Front half of the hollow pedestal that carries a patrol robot's camera head. Datum: deck surface, centreline, pedestal's front face; y to the rear, mm.

- Plan of the outside: corners at (±30, 0) and (±133, 61), then straight back.
- A separate rear half joins it along each side: at y = 328 from the top down to 92 above the deck, then slanting forward to y = 260 at the deck.
- The top is 177 above the deck and takes a flat ring, 6 thick, inside the walls. A foot plate, 5 thick, fits inside near the bottom.
- An M5 sealing screw, with a nut inside, closes a hole in the right cheek at (-121, 54), 164 above the deck.
- A laser scanner stands 10 ahead of the front face.
- Load: a head of up to 12 kg, its weight also acting sideways, 411 above the deck.
- Outdoors, in public view, painted. A watertight joint to its neighbours.
- 100 a year.

I start with the load, and it turns out to be small: 118 N sideways at 411 mm is 48 N m, spread over a box 266 mm wide. Strength doesn't set the thickness. Sheet of 3 mm is chosen because long TIG seams distort thinner aluminium, and because the walls will be knocked.

The five faces, front, two cheeks and two sides, come from one laser-cut blank of 5052. All are upright, so the four bends are parallel and a plain press brake makes them: about 31° beside the front face and 59° at the sides. The inside radius is 4 mm. No seam is left on the side that faces the rain and the public.

The rear edges are cut to the slanting joint line, a little short, so that the two halves touch at their inner edges and leave an open groove outside for the weld. The bottom edge reaches the deck and hides the foot plate.

The right cheek also has a 5.5 mm hole, 13 mm below the top edge. Coating follows after the pedestal is welded.

The part in build123d (millimetres):

```python
"""Pedestal front. The origin lies on the centreline, 466 below the deck and 125 ahead of the pedestal's front face."""

import math
from build123d import *

CLEAR = {2: 2.4, 3: 3.4, 4: 4.5, 5: 5.5, 6: 6.6, 8: 9, 10: 11}
SEAM = 0.3  # gap between the edges of a folded seam, before it is welded
FOAM_SQUEEZED = 2
DECK_Z = 466
PED_T, PED_R, PED_TOP, PED_KNEE, PED_UNDERCUT = 3, 4, 648, 558, 68
PED_PLAN = [(30, 125), (133, 186), (133, 453), (30, 514)]
LID_T = 3
PED_RIM = PED_TOP - LID_T - FOAM_SQUEEZED
CHEEK_SCREW_Z = 630
CHEEK_SCREW_X = -46
LOW, HIGH = (Align.CENTER, Align.CENTER, Align.MIN), (Align.CENTER, Align.CENTER, Align.MAX)
CUT = Mode.SUBTRACT


def rounds(plane, points, d, length, mode=Mode.ADD):
    """Round bosses that stand on the plane, or hang under it if the length is negative."""
    with Locations(*[plane.location * Location(p) for p in points]):
        Cylinder(d / 2, abs(length), align=LOW if length > 0 else HIGH, mode=mode)


def holes(plane, points, d, depth):
    """Holes that go in under the plane, or above it if the depth is negative."""
    rounds(plane, points, d, -depth, CUT)


def outline(plane, points, radius=0):
    with BuildSketch(plane) as sketch:
        with BuildLine():
            Polyline(*points, close=True)
        make_face()
        if radius:
            fillet(sketch.vertices(), radius)
    return sketch.sketch


def set_off(points, distances):
    """The corners of a closed outline whose edges are each moved to their left."""
    lines = []
    for a, b, distance in zip(points, [*points[1:], points[0]], distances):
        way = (Vector(b) - Vector(a)).normalized()
        lines.append((Vector(a) + Vector(-way.Y, way.X) * distance, way))
    return [tuple(p + u * ((q - p).cross(v).Z / u.cross(v).Z))[:2] for (p, u), (q, v) in zip([lines[-1], *lines], lines)]


def facet_plane(points, inside):
    """A facet's plane, which looks away from the point inside, and its corners anticlockwise."""
    points = [Vector(p) for p in points]
    normal = sum((a.cross(b) for a, b in zip(points, [*points[1:], points[0]])), Vector()).normalized()
    if normal.dot(points[0] - Vector(inside)) < 0:
        points, normal = points[::-1], -normal
    return Plane(points[0], x_dir=points[1] - points[0], z_dir=normal), points


def facet_blank(facets, name, bends, t, r, inside):
    """The flat part of a facet: each edge stands back for its bend, or for its seam with the next facet."""
    plane, points = facet_plane(facets[name], inside)
    backs, neighbours = [], []
    for a, b in zip(points, [*points[1:], points[0]]):
        other = next((n for n in facets if n != name and all(p in map(Vector, facets[n]) for p in (a, b))), None)
        turn = math.radians(plane.z_dir.get_angle(facet_plane(facets[other], inside)[0].z_dir)) if other else 0
        bent = (name, other) in bends or (other, name) in bends
        gap = SEAM / 2 if any(other in pair for pair in bends) else 0
        backs.append((r + t) * math.tan(turn / 2) if bent else t * math.tan(turn / 2) + gap)
        neighbours.append(other)
    flat = set_off([tuple(plane.to_local_coords(p))[:2] for p in points], backs)
    ends = [plane.from_local_coords(p) for p in flat]
    return plane, flat, dict(zip(neighbours, zip(ends, [*ends[1:], ends[0]])))


def fold(facets, bends, t, r, inside, relief=0):
    """Adds a sheet that is folded to the outer facets, along the edges between the pairs in bends. Each bend stops short of its corners by the relief."""
    blanks = {name: facet_blank(facets, name, bends, t, r, inside) for pair in bends for name in pair}
    for plane, flat, _ in blanks.values():
        extrude(outline(plane, flat), amount=t, dir=-plane.z_dir, mode=Mode.ADD)
    for first, second in bends:
        (plane, _, edges), (next_plane, _, next_edges) = blanks[first], blanks[second]
        start, end = edges[second]
        way, down = (end - start).normalized(), -plane.z_dir
        along = sorted((p - start).dot(way) for p in (start, end, *next_edges[first]))
        a, b = start + way * (along[1] + relief), start + way * (along[2] - relief)
        edge = Face(Wire.make_polygon([a, b, b + down * t, a + down * t]))
        revolve(edge, Axis(a + down * (r + t), way), plane.z_dir.get_angle(next_plane.z_dir))


def on_facet(facets, name, inside, z):
    """The plane of a facet, with its origin midway across it at the height z, and y up the facet."""
    plane, points = facet_plane(facets[name], inside)
    cuts = [a + (b - a) * ((z - a.Z) / (b.Z - a.Z)) for a, b in zip(points, [*points[1:], points[0]]) if (a.Z - z) * (b.Z - z) < 0]
    return Plane((cuts[0] + cuts[1]) / 2, x_dir=Vector(0, 0, 1).cross(plane.z_dir), z_dir=plane.z_dir)


def pedestal_facets():
    top = [(x, y, PED_RIM) for x, y in PED_PLAN]
    knee = [(x, y, PED_KNEE) for x, y in PED_PLAN]
    foot = [(x, y - PED_UNDERCUT * (k > 1), DECK_Z) for k, (x, y) in enumerate(PED_PLAN)]
    other = lambda points: [(-x, y, z) for x, y, z in points]
    across = lambda points: points + other(points[::-1])
    side = {"cheek": [top[0], top[1], foot[1], foot[0]], "side": [top[1], top[2], knee[2], foot[2], foot[1]], "shoulder": [top[2], top[3], knee[3], knee[2]], "haunch": [knee[2], knee[3], foot[3], foot[2]]}
    return {"nose": across([top[0], foot[0]]), "back": across([top[3], knee[3]]), "undercut": across([knee[3], foot[3]]),
            **{"left " + name: points for name, points in side.items()}, **{"right " + name: other(points) for name, points in side.items()}}


PED_FACETS, PED_INSIDE = pedestal_facets(), (0, 300, PED_KNEE)
PED_CHEEK = on_facet(PED_FACETS, "right cheek", PED_INSIDE, CHEEK_SCREW_Z)

with BuildPart() as front:
    fold(PED_FACETS, [pair for side in ("left ", "right ") for pair in (("nose", side + "cheek"), (side + "cheek", side + "side"))], PED_T, PED_R, PED_INSIDE)
    holes(PED_CHEEK, [(CHEEK_SCREW_X, 0)], CLEAR[5], PED_T)

result = front.part
```
